Someone lifting our humanoid robot by its back takes hold of this part. It spans two feet, each 7 mm thick, whose middles are 114 mm apart. It is bonded into an eye in each foot; the eyes are 13 mm across outside and will be bored to suit. It should end flush with the feet's outer faces.

The robot's whole weight, 290 N, may hang on it, in the worst case from a strap at mid-span. Hands touch it daily, indoors. The robot's back is close behind the fingers, so a slim section is welcome. We build 4,000 robots a year, with one of these on each.

I size it for the strap. If the bond gives the ends no stiffness, the bending moment is 290 × 114 / 4 = 8,265 N mm. A round bar of 8 mm then sees 8,265 / 50.3 = 164 MPa. 6061-T6 yields at about 276, a margin of 1.7, and a hand that spreads the load makes it better. At 6 mm the stress would be 390 MPa and the bar would stay bent. A thicker one would take finger room and thin the eyes, which keep 2.5 mm of wall round 8 mm.

Bright bar comes to size, so the piece is only sawn to 121 mm, the distance over both feet, and tumbled to take off the burrs. Black anodising keeps it from marking hands. It has no holes or flats, as the bond needs none.

CAD program (CadQuery, mm):

```python
"""Handle bar."""

import cadquery as cq

HANDLE_AT = (260, 57)
HANDLE_D = 8
HANDLE_FOOT = (7, 10)
HANDLE_HALF = HANDLE_AT[1] + HANDLE_FOOT[0] / 2


result = cq.Workplane("XY").circle(HANDLE_D / 2).extrude(HANDLE_HALF, both=True)
```
